In a wind chime, each tube hangs on a 1.5 mm braided cord that comes out of the underside of a hardwood ring. The cord swings in every direction, up to 45° in a storm, and would saw into the wood. This part guides it at the exit. It goes into a 5 mm hole, 6.5 mm deep, from which a 2.5 mm cord hole leads on upwards along the same axis. Flat wood reaches only 5.5 mm from that axis on one side. A knot above takes the cord's weight, so the part feels mainly the sideways pull, at worst about 13 N when somebody tugs at a tube with its cord at 45°. It is in view, outdoors, all year. 160,000 are needed annually.

At 160,000 a year, a small round part with a head suits cold heading. I use C260 brass wire, which forms well and doesn't rust, then pierce, knurl, tumble and nickel-plate it.

- **Throat:** the 2.2 mm bore clears the cord by 0.35 mm all round. It ends in a lip rounded to 0.5 mm, 3.6 mm below the wood, so the cord bends over smooth metal and never touches the ring's edge.
- **Shank:** 5.1 mm across before knurling. The knurl raises crests of about 5.4 mm, which bite into the 5 mm hole. At 6 mm long it stops short of the hole's end, and a tapered lead starts it straight.
- **Flange:** 10.5 mm across, so it stays on the flat wood and covers the hole's edge. Its domed underside runs into the neck without an undercut, so it can be headed.

The model, in FreeCAD:

```python
"""Eyelet."""

import math

import FreeCAD as App
import Part
from FreeCAD import Vector

EYELET_SEAT_D = 5
EYELET_D = 10.5
EYELET_RIM_H = 0.8
EYELET_DOME_H = 2.2
EYELET_NECK_D = 4.6
EYELET_NECK_H = 3.6
EYELET_BORE = 2.2
EYELET_LIP_R = 0.5
EYELET_SHANK_D = EYELET_SEAT_D + 0.1  # the knurl raises crests of about 5.4 that bite into the wood; drawn plain
EYELET_SHANK_L = 6
EYELET_LEAD = 0.5


def arc(start, end, centre):
    """The shorter arc from start to end about centre."""
    toward_middle = (start + end) * 0.5 - centre
    toward_middle.normalize()
    middle = centre + toward_middle * (start - centre).Length
    return Part.Arc(start, middle, end).toShape()


def eyelet_section():
    """The flange bears on y = 0, with the shank above it and the dome and neck below."""
    bore, neck, shank, rim = EYELET_BORE / 2, EYELET_NECK_D / 2, EYELET_SHANK_D / 2, EYELET_D / 2
    lip = EYELET_LIP_R

    # The dome's arc is level at the neck and aims at the rim's lower corner, which the lip rounds off
    rise = EYELET_DOME_H - EYELET_RIM_H
    dome_r = ((rim - neck) ** 2 + rise**2) / (2 * rise)
    dome_y = dome_r - EYELET_DOME_H
    lip_x = rim - lip
    lip_y = dome_y - math.sqrt((dome_r - lip) ** 2 - (lip_x - neck) ** 2)
    k = dome_r / (dome_r - lip)
    lip_end = Vector(neck + (lip_x - neck) * k, dome_y + (lip_y - dome_y) * k, 0)

    outer = Part.makePolygon([
        Vector(bore, -EYELET_NECK_H + lip, 0),
        Vector(bore, EYELET_SHANK_L, 0),
        Vector(shank - EYELET_LEAD, EYELET_SHANK_L, 0),
        Vector(shank, EYELET_SHANK_L - 2 * EYELET_LEAD, 0),
        Vector(shank, 0, 0),
        Vector(rim, 0, 0),
        Vector(rim, lip_y, 0),
    ])
    dome_end = Vector(neck, -EYELET_DOME_H, 0)
    neck_end = Vector(neck, -EYELET_NECK_H + lip, 0)
    bottom_outer = Vector(neck - lip, -EYELET_NECK_H, 0)
    bottom_inner = Vector(bore + lip, -EYELET_NECK_H, 0)
    edges = outer.Edges + [
        arc(Vector(rim, lip_y, 0), lip_end, Vector(lip_x, lip_y, 0)),
        arc(lip_end, dome_end, Vector(neck, dome_y, 0)),
        Part.LineSegment(dome_end, neck_end).toShape(),
        arc(neck_end, bottom_outer, Vector(neck - lip, -EYELET_NECK_H + lip, 0)),
        Part.LineSegment(bottom_outer, bottom_inner).toShape(),
        arc(bottom_inner, Vector(bore, -EYELET_NECK_H + lip, 0), Vector(bore + lip, -EYELET_NECK_H + lip, 0)),
    ]
    return Part.Face(Part.Wire(edges))


section = eyelet_section()
eyelet = section.revolve(Vector(0, 0, 0), Vector(0, 1, 0), 360)

# Stand the eyelet up, with its shank along +Z
result = eyelet.rotated(Vector(0, 0, 0), Vector(1, 0, 0), 90)
Part.show(result)
```
